- Seal the side covers of a robot's upper arm against coolant spray, to IP67. Each arm has two covers.
- Cover and casting meet on flat, milled faces. Their common outline is a slot shape: two ends of 48 mm radius, with centres 175 mm apart.
- The cover's rim is 2.5 mm wide. Six round metal feet, 7.2 mm across, hold it exactly 1 mm off the casting. Datum: one end's centre, with x toward the other. The feet stand at (−42, 0), (0, ±42), (175, ±42) and (217, 0) mm, each in a boss 13 mm across. Two round openings cut into the casting's face inside the feet: a recess about the datum, 75 mm across at its mouth, and a window about the other centre, 71 mm across.
- Screws pass through the feet, so water must not get past them to the inside.
- Belts and wires run inside the rim; nothing may hang into them.
- 12,000 a year, replaced whenever a cover has been off.

The gap is fixed at 1 mm by the cover's feet, so the seal must be soft enough to fill it without lifting the cover. I use closed-cell nitrile foam, 1.5 mm thick. It is squeezed by a third, and it stands oil and coolant.

The outside follows the common outline. The band is 3.2 mm wide, a little more than the 2.5 mm rim, so the rim bears on foam all the way round even if the gasket lies slightly off.

At each foot there is a 7.4 mm hole, 0.1 mm clear all round, so the foot meets bare metal. The band swells there into a ring 3 mm wide on the inner side, under the boss. At the far end the ring lies on 2.8 mm of casting, and stops water that creeps down a screw. At the three feet round the datum it can't be relied on to do so: the recess leaves only 0.8 mm of casting under its 3 mm. So I seal those three screws with liquid gasket under their heads, all the way round, which keeps water out of their holes. It is put on afresh, on clean faces, whenever the cover has been off.

It is one closed piece, cut with a steel-rule die in a single stroke. There is no joint that could leak, and the holes locate it over the feet.

CAD program (build123d, mm):

```python
"""Upper arm cover gasket."""

import math
from collections import namedtuple
from build123d import *

def polar(r, angle, at=(0, 0)):
    return at[0] + r * math.cos(math.radians(angle)), at[1] + r * math.sin(math.radians(angle))


def hull(circles, grow=0):
    """The outline round circles (x, y, r) that are listed anticlockwise."""
    circles = [(x, y, r + grow) for x, y, r in circles]
    normals = [math.degrees(math.atan2(b[1] - a[1], b[0] - a[0]) - math.acos((a[2] - b[2]) / math.dist(a[:2], b[:2]))) for a, b in zip(circles, circles[1:] + circles[:1])]
    edges = []
    for k, (x, y, r) in enumerate(circles):
        start, sweep = normals[k - 1], (normals[k] - normals[k - 1]) % 360
        nx, ny, nr = circles[(k + 1) % len(circles)]
        edges += [Edge.make_three_point_arc(*(polar(r, start + sweep * t, (x, y)) for t in (0, 0.5, 1))),
                  Edge.make_line(polar(r, normals[k], (x, y)), polar(nr, normals[k], (nx, ny)))]
    return Face(Wire(edges))


Motor = namedtuple("Motor", "flats corners length brake cap pilot pcd m shaft plate hub flange face belt teeth pitch rear_plugs", defaults=[False])
MAIN_MOTOR = Motor(60, 68, 108, 29, 19, 46, 57, 4, 12, 3, 6, 1, 10, 9, 24, 5, True)  # J3, 5GT belt
Belt = namedtuple("Belt", "teeth driven motor")
J3_BELT = Belt(94, 24, MAIN_MOTOR)


def pitch_radius(teeth, pitch):
    return teeth * pitch / (2 * math.pi)


def radii(belt):
    """The pitch radii of the driven pulley and of the motor's."""
    return pitch_radius(belt.driven, belt.motor.pitch), pitch_radius(belt.motor.teeth, belt.motor.pitch)


def centres(belt):
    """The distance between the axes at which the belt is taut."""
    (r1, r2), length = radii(belt), belt.teeth * belt.motor.pitch
    c = length / 2
    for _ in range(20):
        a = math.asin((r1 - r2) / c)
        c = (length - r1 * (math.pi + 2 * a) - r2 * (math.pi - 2 * a)) / (2 * math.cos(a))
    return c


Cover = namedtuple("Cover", "rim crown height skirt screws m seat wall panel", defaults=[2.5, ()])
ARM_LOBE = 48
ARM_SLOT = centres(J3_BELT)
ARM_COVER = Cover([(0, 0, ARM_LOBE), (ARM_SLOT, 0, ARM_LOBE)], [(8, 0, 30), (ARM_SLOT - 2, 0, 30)], 25.5, 7.5,
                  [(-42, 0), (0, 42), (0, -42), (ARM_SLOT, 42), (ARM_SLOT, -42), (ARM_SLOT + 42, 0)], 4, 6.5)


def foot_radius(cover):
    return 0.9 * cover.m


Sheet = namedtuple("Sheet", "t blank bends", defaults=[()])
K_FACTOR, TENSION = 0.38, 1  # TENSION: how far a motor plate slides each way


def allowance(t):
    return math.pi / 2 * (1 + K_FACTOR) * t


def pierced(outline, holes=(), slots=(), windows=()):
    """A blank with holes (places, diameter), slots along x (places, width) and windows."""
    with BuildSketch(mode=Mode.PRIVATE) as blank:
        add(outline)
        for places, d in holes:
            with Locations(*places):
                Circle(d / 2, mode=Mode.SUBTRACT)
        for places, d in slots:
            with Locations(*places):
                SlotCenterToCenter(2 * TENSION, d, mode=Mode.SUBTRACT)
        for window in windows:
            add(window, mode=Mode.SUBTRACT)
    return blank.face()


GASKET_SHEET, GASKET_BAND = 1.5, 3.2  # closed-cell NBR foam as cut; it is squeezed to 1, by a third


def cover_gasket(cover):
    hole = foot_radius(cover) + 0.1
    with BuildSketch(mode=Mode.PRIVATE) as opening:
        add(hull(cover.rim, -GASKET_BAND))
        with Locations(*cover.screws):
            Circle(hole + 3, mode=Mode.SUBTRACT)  # round the datum only 0.8 of this ring lies on the casting: those screws get liquid gasket under their heads
    return Sheet(GASKET_SHEET, pierced(hull(cover.rim), [(cover.screws, 2 * hole)], windows=[opening.face()]))


sheet = cover_gasket(ARM_COVER)

def strip(x0, x1):
    return sheet.blank & Pos((x0 + x1) / 2, 0) * Face.make_rect(x1 - x0, 1000)

t, seat, start = sheet.t, Location(), -500
with BuildPart() as part:
    for x, way in sheet.bends:
        extrude(seat * strip(start, x), amount=t, dir=Plane(seat).z_dir)
        start, zone, centre = x + allowance(t), strip(x, x + allowance(t)).bounding_box(), t / 2 + 1.5 * t * way
        revolve(seat * Pos(x, zone.center().Y, t / 2) * Rot(0, 90, 0) * Face.make_rect(t, zone.size.Y), Axis((x, 0, centre), (0, -way, 0)).located(seat), 90)
        seat = seat * Pos(x, 0, centre) * Rot(0, -90 * way, 0) * Pos(-start, 0, -centre)
    extrude(seat * strip(start, 500), amount=t, dir=Plane(seat).z_dir)

result = part.part
```
